We need the lowest deck of a small two-wheeled balancing robot. It joins the motor brackets below to the battery and upper decks above.

Datum: centre of the top face, x along the axle, y to the rear.
- Two brackets bolt up from below. Each has four M3 threads, at x = 27 and 50 (or -27 and -50), y = ±15.
- Four posts, 4.7 mm across flats with M3 threads, stand at (±56, ±30).
- The battery is stuck on top over 80 × 44 mm, centred at x = -3, and needs a flat surface.
- The battery and its charging socket reach y = 31.8. The deck should meet the floor before they do.
- Two flat motor cables come up through the deck side by side, near y = 27 and centred at x = ±7.5, then bend round the battery's rear edge, which overhangs them 3 mm above the deck. Their plugs measure 17 × 5.1 mm.

Each wheel, at x = ±80, pushes up with 24 N; the load comes down through the posts. The wheels leave x = ±66 free. Dry indoor use, 3,000 a year.

The flat top decides the thickness. The bracket screws pass under the battery, so their heads must be sunk. An M3 countersink, 6.72 mm across, goes 1.76 mm deep. A 3 mm plate keeps 1.24 mm below it; a 2 mm plate would keep 0.24 mm.

Strength follows easily. The wheel moment is 24 × (80 - 56) = 576 N mm. Across two countersinks 52.6 mm of width is left, so the stress is about 7 MPa. 5052-H32 aluminium carries that and stays light.

The outline is 118 × 66 mm with 3 mm corners. That puts the edge at y = 33, beyond the charging socket. A 30 × 6 mm slot at y = 27 passes each motor plug in turn, then holds both cables side by side.

With no bends, the plate is laser-cut, countersunk, tumbled and anodised black. It also has a 25 × 3 mm front slot and eight further small holes.

CAD program (OpenSCAD, mm):

```openscad
// Chassis. The origin is the centre of the underside; the brief's datum, the top face, lies at z = 3.

$fn = 96;
eps = 0.01;

function corners(x, y) = [[-x, -y], [x, -y], [x, y], [-x, y]];

DECK_L = 118;
DECK_W = 66;
DECK_T = 3;
DECK_R = 3;
M3_HOLE = 3.2;
POSTS = corners(56, 30);
BOARD_HOLES = corners(44, 27.5);
SMALL_HOLE = 2.2;
SMALL_HOLES = corners(23.5, 29.5);
STRAP_SLOT = [25, 3];
STRAP_SLOTS = [[0, -27], [0, 27]];
RIBBON_SLOT = [30, 6];
BRACKET_SCREW_X = [50, 27];
BRACKET_SCREW_Y = 15;
BRACKET_SCREWS = [
    for (side = [-1, 1], x = BRACKET_SCREW_X, y = [-BRACKET_SCREW_Y, BRACKET_SCREW_Y]) [side * x, y]
];
SUNK = 2.24;  // ISO 10642: head over thread diameter
SUNK_R = SUNK * 3 / 2;

module holes(places, d) {
    for (at = places)
        translate(at) circle(d = d);
}

module slot(size) {
    hull()
        for (side = [-1, 1])
            translate([side * (size[0] - size[1]) / 2, 0]) circle(d = size[1]);
}

module deck_outline() {
    difference() {
        offset(r = DECK_R)
            square([DECK_L - 2 * DECK_R, DECK_W - 2 * DECK_R], center = true);
        holes(POSTS, M3_HOLE);
    }
}

module chassis_outline() {
    difference() {
        deck_outline();
        holes(concat(BOARD_HOLES, BRACKET_SCREWS), M3_HOLE);
        holes(SMALL_HOLES, SMALL_HOLE);
        translate(STRAP_SLOTS[0]) slot(STRAP_SLOT);
        translate(STRAP_SLOTS[1]) slot(RIBBON_SLOT);
    }
}

// 90 degree countersink, its rim at z = 0
module countersink() {
    translate([0, 0, -SUNK_R])
        cylinder(h = SUNK_R + eps, r1 = 0, r2 = SUNK_R + eps);
}

module chassis() {
    difference() {
        linear_extrude(height = DECK_T) chassis_outline();
        for (at = BRACKET_SCREWS)
            translate([at[0], at[1], DECK_T]) countersink();
    }
}

chassis();
```
